Under a suction pool cleaner, this piece stands on the vinyl liner, lets in most of 5 m³/h with sand, leaves and 3 mm grit, and keeps a turning disc and an inlet plate from falling out. Heights run from the floor: the fixed axle is 96 mm across and ends at 14.5, with a groove 93.6 mm across from 16.5 to 19.3, and a gap 46 mm wide at the front breaks both; the disc's hub starts at 19.5, with ribs that leave a radius of 60 mm free, and the inlet plate's rim, 83 to 87 mm across, comes down to 14.5. Owners take it off and put it back with wet hands and no tools, and 20,000 are made a year.

It must stretch, grip and spare the liner, so it is soft TPU, Shore 85 A, injection moulded in one piece. A ring 2.6 mm thick snaps into the axle's groove. Its bead has to grow from 93.6 to 96 mm to pass the lip, a stretch of 2.6 %, which hands can manage. At the axle's gap it has nothing to grip, and over the treads it is left out, so the groove holds the ring round about seven tenths of the circle.

Eight treads, 5 mm wide at the root, reach from the ring down to the floor. They run inward to a radius of 37 mm, so they also carry the inlet plate's rim. The gates between them are at least 25 mm wide and 13 high, so grit and leaves pass easily. The treads' outer ends are chamfered by about 4 mm, to ride over folds in the liner. The bead is left out over each tread, so that nothing is undercut in the mould.

The model, in FreeCAD:

```python
"""Foot pad. A soft ring that is stretched into the axle's groove by hand, and holds the disc and the inlet plate. Dirt comes in by the gates between its treads."""

import math

import FreeCAD as App
import Part
from FreeCAD import Vector

WALL = 3
AXLE_R = 48
AXLE_Z = 14.5
LIP = 1.2
LIP_Z = 16.5
FOOT_R, FOOT_T, FOOT_RIM_Z = 59, 2.6, 13
TREAD_W, TREAD_ROOT_R, TREAD_COUNT = 5, 37, 8


def turned(points):
    """A solid of revolution about z, from its half section (radius, height)."""
    section = [Vector(r, 0, z) for r, z in points]
    face = Part.Face(Part.makePolygon(section + section[:1]))
    return face.revolve(Vector(0, 0, 0), Vector(0, 0, 1), 360)


def slot(x1, x2, r, z):
    """A slot's outline at height z, with its end arcs of radius r about x1 and x2."""
    a, b = Vector(x1, -r, z), Vector(x2, -r, z)
    c, d = Vector(x2, r, z), Vector(x1, r, z)
    return Part.Wire([
        Part.LineSegment(a, b).toShape(),
        Part.Arc(b, Vector(x2 + r, 0, z), c).toShape(),
        Part.LineSegment(c, d).toShape(),
        Part.Arc(d, Vector(x1 - r, 0, z), a).toShape(),
    ])


def polar(shape):
    """Copies of a shape about z, one for each tread."""
    return [shape.rotated(Vector(0, 0, 0), Vector(0, 0, 1), (i + 0.5) * 360 / TREAD_COUNT) for i in range(TREAD_COUNT)]


low, top, room_r = LIP_Z, LIP_Z + FOOT_T, AXLE_R + 0.1

x1, x2 = TREAD_ROOT_R + TREAD_W / 2, FOOT_R - 1 - TREAD_W / 2
taper = low * math.tan(math.radians(1.5))
tread = Part.makeLoft([slot(x1, x2, TREAD_W / 2 - taper, 0), slot(x1, x2, TREAD_W / 2, low)], True, True)
room = turned([(0, 0), (FOOT_R - 5, 0), (FOOT_R, 5), (FOOT_R, low), (room_r, low), (room_r, AXLE_Z), (0, AXLE_Z)])
treads = [t.common(room) for t in polar(tread)]

foot = turned([(AXLE_R - LIP, low), (FOOT_R - WALL, low), (FOOT_R - WALL + 0.3, FOOT_RIM_Z), (FOOT_R - 0.1, FOOT_RIM_Z), (FOOT_R, top - 1), (FOOT_R - 1, top), (AXLE_R - LIP + 0.6, top), (AXLE_R - LIP, top - 1)])
# the bead is left out over each tread, so that nothing is undercut
gap = Part.makeBox(4 * LIP, TREAD_W + 2, FOOT_T, Vector(AXLE_R - 3 * LIP, -(TREAD_W + 2) / 2, low))
disc = Part.makeCylinder(room_r, FOOT_T, Vector(0, 0, low))
foot = foot.cut([g.common(disc) for g in polar(gap)])
foot = foot.fuse(treads).removeSplitter()

result = foot
Part.show(result)
```
